The armature of a contactor rocks on a fixed edge instead of a pin, as warm, dusty air rules out grease. Design that edge.

Datum: the bearing line, 4 mm in front of the frame's flat face.
- Frame: two M6 threads, 16 mm above the line and 50 mm apart.
- Armature: a hardened hollow seat of 3 mm radius, 86 mm long, is pressed up against the edge. The two flats beside the hollow open at 115°.
- Closed, one flat is square to the frame's face. The armature then swings 15° open, which brings the other flat, a lip, to 10° from the frame's face. The lip reaches 14 mm above the line.
- Load: up to 820 N: about 535 N from the magnet with its steel saturated, 166 N from springs and 118 N from contacts.
- Life: one million swings, without lubricant.
- Quantity: 1,000 a year.

A dry edge that rolls a million times has to be hard. I mill it from O1 flat bar, harden it, grind both faces and black it.

- **Edge radius, 1 mm:** it rolls in the 3 mm seat. The load is 820 / 86 = 9.5 N/mm, and the contact pressure √(9.5 × 115,000 / (π × 1.5)) is about 480 MPa, which is low for hardened steel.
- **Wedge:** the front face is parallel to the frame and the underside is bevelled at 30°, so the edge is a 60° wedge. In the 115° seat it keeps 10° from the lip when open and 30° from the other flat when closed.
- **Body:** 5 mm thick, 26 mm high and 110 mm wide, so the whole seat bears on it.
- **Screws:** the lip passes about 3 mm in front of the face when open, and a 4 mm hexagon head would foul it. Two M6 countersunk heads sit flush.

The model, in FreeCAD:

```python
"""Prism."""

from math import cos, radians, sin, tan
import FreeCAD as App
import Part
from FreeCAD import Vector

CLEAR = {3: 3.4, 5: 5.5, 6: 6.6, 8: 9, 10: 11, 16: 17.5}  # ISO 273 clearance holes
SUNK = 2.24  # ISO 10642 head, in diameters
EDGE_R, PRISM_T, PRISM_BEVEL, PRISM_H, PRISM_W, PRISM_SCREW = 1, 5, 30, 26, 110, (16, 25)


def about(width, middle=0):
    return (middle - width / 2, middle + width / 2)


PRISM_SEATS = [Vector(EDGE_R, y, PRISM_SCREW[0]) for y in about(2 * PRISM_SCREW[1])]

back, top = EDGE_R - PRISM_T, PRISM_H - EDGE_R
tip = Vector(EDGE_R, 0, -EDGE_R / tan(radians(90 - PRISM_BEVEL) / 2))

# The rounded edge is centred on the origin
front = Vector(EDGE_R, 0, 0)
middle = Vector(tip).normalize() * EDGE_R
bevel = Vector(-EDGE_R * sin(radians(PRISM_BEVEL)), 0, -EDGE_R * cos(radians(PRISM_BEVEL)))
sides = Part.makePolygon([
    front,
    Vector(EDGE_R, 0, top),
    Vector(back, 0, top),
    Vector(back, 0, tip.z + PRISM_T * tan(radians(PRISM_BEVEL))),
    bevel,
])
edge = Part.Arc(bevel, middle, front).toShape()
face = Part.Face(Part.Wire(sides.Edges + [edge]))
face.translate(Vector(0, -PRISM_W / 2, 0))
prism = face.extrude(Vector(0, PRISM_W, 0))

for seat in PRISM_SEATS:
    hole = Part.makeCylinder(CLEAR[6] / 2, 2 * PRISM_T, seat, Vector(-1, 0, 0))
    sink = Part.makeCone(6 * SUNK / 2, 0, 6 * SUNK / 2, seat, Vector(-1, 0, 0))  # 90 degrees
    prism = prism.cut(hole).cut(sink)

result = prism
Part.show(result)
```
